A circuit board has to sit on a steel deck where two nuts stick up beneath it. We want a flat, insulating base between them, glued to the deck.

The board is 50 × 55 mm; take its centre as datum, with x to the left and y to the rear. The nuts are M3 lock nuts, 6.4 mm across corners and 4 mm high, at x 12.15, y −11.45 and x 12.15, y 13.95. Their screw ends reach 4.8 mm above the deck. A layer of soft adhesive tape, 3 mm thick, goes between this base and the board, with its own openings over the screws.

A hand may press the board down with 50 N. It is a dry indoor product, 2,000 a year.

Foam board is light, insulates and can be glued. A steel-rule die cuts outline and holes in one stroke, so the nut openings always sit correctly to the edges.

The pad has the board's own outline, 50 × 55 mm, with 0.5 mm corners. It therefore insulates the steel beneath every solder pin and also shows where the board goes.

Its 4 mm thickness equals the nuts' height, leaving a level surface for the tape. Only the screw ends rise 0.8 mm above it, into the tape's openings.

Two 8 mm holes leave 0.8 mm round the nuts' corners, enough for hand placement. The tape above covers about 1,190 mm², so under a 50 N press the average pressure there is 50/1,190 = 0.04 MPa.

CAD program (OpenSCAD, mm):

```openscad
// Driver pad.

$fn = 96;

GRID_PITCH = 12.7;
GRID_COUNT = 6;
GRID_Y = -30;
DRIVER_W = 50;
DRIVER_L = 55;
DRIVER_AT = [-18.5, 0.5];
DRIVER_PAD_T = 4;
NUT_ROOM = 8;
PAD_CORNER = 0.5;
CASE_AT = [-GRID_PITCH / 2, GRID_Y + GRID_PITCH * (GRID_COUNT - 1) / 2];  // midway between the two nuts, measured on the deck
CASE_SCREWS = [for (way = [-1, 1]) CASE_AT + [0, way * GRID_PITCH]];  // the two nuts' places, measured on the deck
PAD_HOLES = [for (screw = CASE_SCREWS) screw - DRIVER_AT];
width = DRIVER_W;
length = DRIVER_L;
thick = DRIVER_PAD_T;
hole = NUT_ROOM;

module rounded_rectangle(size, r) {
    offset(r = r)
        square([size[0] - 2 * r, size[1] - 2 * r], center = true);
}

linear_extrude(height = thick)
    difference() {
        rounded_rectangle([width, length], PAD_CORNER);
        for (at = PAD_HOLES)
            translate(at)
                circle(d = hole);
    }
```
